- Two uses in a lift truck. Three washers keep the pins of the mast's sheaves in place; one clamps a steering pinion onto its shaft.
- Sheave pin: 25 mm, in a 25.3 mm hole through a steel cheek. The pin ends 0.2 mm below the cheek's face and has an M6 thread, 14 mm deep.
- Pinion: flat end face with a 20 mm bore, chamfered to 21 mm. The tooth roots are 46.5 mm across. The shaft inside has an M6 thread.
- Room at the sheaves: a moving stop passes 10 mm from the cheek's face. Washer and screw head together must stay inside that.
- Loads: light end thrust on the pins; the clamping force of one M6 screw on the pinion.
- Indoor air, some grease. 800 a year.

One washer can serve both places if it covers the larger hole and fits inside the tooth roots. At 32 mm across it laps the 25.3 mm hole by 3.3 mm all round.

The passing stop decides the head. On a 5 mm washer, a 6 mm cap head would stand 11 mm from the cheek and be struck. A countersunk M6 lies flush, so 5 mm remain free. The countersink is 3.4 mm deep and leaves about 1.6 mm of straight hole below it.

It is turned from S355 bar, with the hole and countersink made in the same setting, and zinc-plated. The outer edge has a 1 mm chamfer.

The part in FreeCAD (millimetres):

```python
"""End washer."""

import FreeCAD as App
import Part
from FreeCAD import Vector

CLEAR = {3: 3.4, 4: 4.5, 5: 5.5, 6: 6.6, 8: 9, 10: 11, 12: 13.5, 16: 17.5, 20: 22}
SUNK_HEAD = 2.24  # ISO 10642 head, in thread diameters
PIN_WASHER = (32, 5)


def sunk_hole(d, depth, below=0):
    """Seat of an ISO 10642 screw, whose head may lie below the face."""
    r = CLEAR[d] / 2
    head = SUNK_HEAD * d / 2 + below
    down = Vector(0, 0, -1)
    shank = Part.makeCylinder(r, depth + 1, Vector(0, 0, 0), down)
    return shank.fuse(Part.makeCone(head, r, head - r, Vector(0, 0, 0), down))


def end_washer(d, thickness, screw):
    p = Part.makeCylinder(d / 2, thickness)
    rim = [e for e in p.Edges if e.CenterOfMass.z > thickness - 0.01]
    p = p.makeChamfer(1, rim)
    hole = sunk_hole(screw, thickness).translated(Vector(0, 0, thickness))
    return p.cut(hole).removeSplitter()


result = end_washer(*PIN_WASHER, 6)
Part.show(result)
```
